Eight thin carriers slide along 6 mm ground shafts, close together at 9 mm pitch or spread apart. Each needs a guide that doesn't jam; this one is for the carriers at the ends of each group of four.

Measure along the shaft from the middle of the carrier's pocket, which is 9 mm across, 5.1 long and closed by a lid. Carrier and lid together are 8.6 mm thick. They and all neighbours have 8.2 mm holes in line with the shaft. On one side the guide may reach 4.1 mm; on the other it may pass through the neighbours, but the next guide begins at 32 mm.

A pin pushes the carrier along, 26 mm off the shaft's axis. Carriers are acetal. The guide runs dry. We need 800 a year.

A carrier pushed off its axis jams when 2 × friction × offset / length exceeds 1. Dry brass on steel can reach a friction of 0.5. With that and 26 mm of offset, a guide as thin as the carrier gives 2 × 0.5 × 26/8.6 = 3.0, and sticks. So I use the room in the neighbours' holes. The bush runs from -4 to +31 mm, 35 mm in all, and the figure falls to 2 × 0.5 × 26/35 = 0.74.

Outside it is 7.8 mm, which leaves 0.2 mm all round in the neighbours. With a 6.02 mm bore the wall is 0.9 mm. That is thin for plastic over this length, but sound in brass, which also runs well on a ground shaft.

A collar of 9.06 mm, 5.1 long, presses into the carrier's pocket, and the lid traps it. Collar, ends and bore are turned in one chucking, so that the carrier sits square to the shaft.

The model, in CadQuery:

```python
"""End bush."""

import cadquery as cq

PITCH = 9
GUIDE_BORE = 6.02
BUSH_D = 7.8
BUSH = 4 * PITCH - 1
BUSH_SEAT = (9, 5.1)
BUSH_TIGHT = 0.06


def turned(profile):
    """A body of revolution about z, from (diameter, z) corners."""
    return (
        cq.Workplane("XZ")
        .polyline([(d / 2, z) for d, z in profile])
        .close()
        .revolve(360, (0, 0), (0, 1))
    )


def bush(place):
    """Its seat lies in the carrier, under the lid; the long end reaches through the neighbours."""
    (seat_d, seat), start = BUSH_SEAT, -4 - PITCH * place
    return turned([
        (GUIDE_BORE, start),
        (BUSH_D, start),
        (BUSH_D, -seat / 2),
        (seat_d + BUSH_TIGHT, -seat / 2),
        (seat_d + BUSH_TIGHT, seat / 2),
        (BUSH_D, seat / 2),
        (BUSH_D, start + BUSH),
        (GUIDE_BORE, start + BUSH),
    ])


result = bush(0)
```
